A robot's head tilts 30° each way on a fixed neck, which stands in a slot in the head's floor, and fingers must be kept out of that slot by a filler in front of the neck and another behind. Take the tilt axis as datum. The neck is 46 mm wide and 36 mm deep with 9 mm corners, and its top is 20 mm below. The slot is 48 mm wide and 75 mm long, in a floor 24.5 to 27 mm below. Inside the head, behind the axis, a bar swings with it; its lower edge sweeps a 29.2 mm radius. The inside of the head's front wall swings too, and comes within 43.2 mm of the axis. No gap may exceed 5 mm at any tilt. 100 fillers a year.

The slot's ends travel on an arc about the tilt axis, so a filler with a round face about that same axis keeps its gap constant. The inner edge of the slot's end is √(37.5² + 24.5²) = 44.8 mm from the axis. A 42 mm radius leaves 2.8 mm at every tilt, and the 46 mm width leaves 1 mm at each side. A larger radius would narrow the gap, but the head's front wall already passes the front filler with only 1.2 mm to spare.

The face runs from the height of the axis down to the neck, which covers the floor's edge through all 60° of travel. The back fits round the neck's corners, where it is bonded.

Above the neck's top the inside is cut back on a slope. It stays 30.9 mm from the axis, so the swinging bar passes with 1.7 mm to spare. Only the rear filler needs that, but one shape then serves both places. It is printed in resin and painted, as it carries nothing.

The model, in build123d:

```python
"""Neck shutter. One in front of the neck and one behind it: they fill the slot in the head's floor at every tilt, so that no finger gets in."""

from build123d import *

NECK = (46, 36)
NECK_CORNER = 9
NECK_TOP = -20
SHUTTER, SHUTTER_HOLLOW, SHUTTER_HORN = 42, (36, 24), 14  # radius about the tilt axis; y of its inside at the axis and at the neck's top; y of its tips

with BuildPart() as shutter:
    with BuildSketch(Plane.YZ):
        Polygon((SHUTTER_HORN, -SHUTTER), (SHUTTER, -SHUTTER), (SHUTTER, 0), (SHUTTER_HOLLOW[0], 0), (SHUTTER_HOLLOW[1], NECK_TOP), (SHUTTER_HORN, NECK_TOP), align=None)
        Circle(SHUTTER, mode=Mode.INTERSECT)
    extrude(amount=NECK[0] / 2, both=True)
    with BuildSketch():
        RectangleRounded(*NECK, NECK_CORNER)
    extrude(amount=-SHUTTER, mode=Mode.SUBTRACT)

result = shutter.part
```
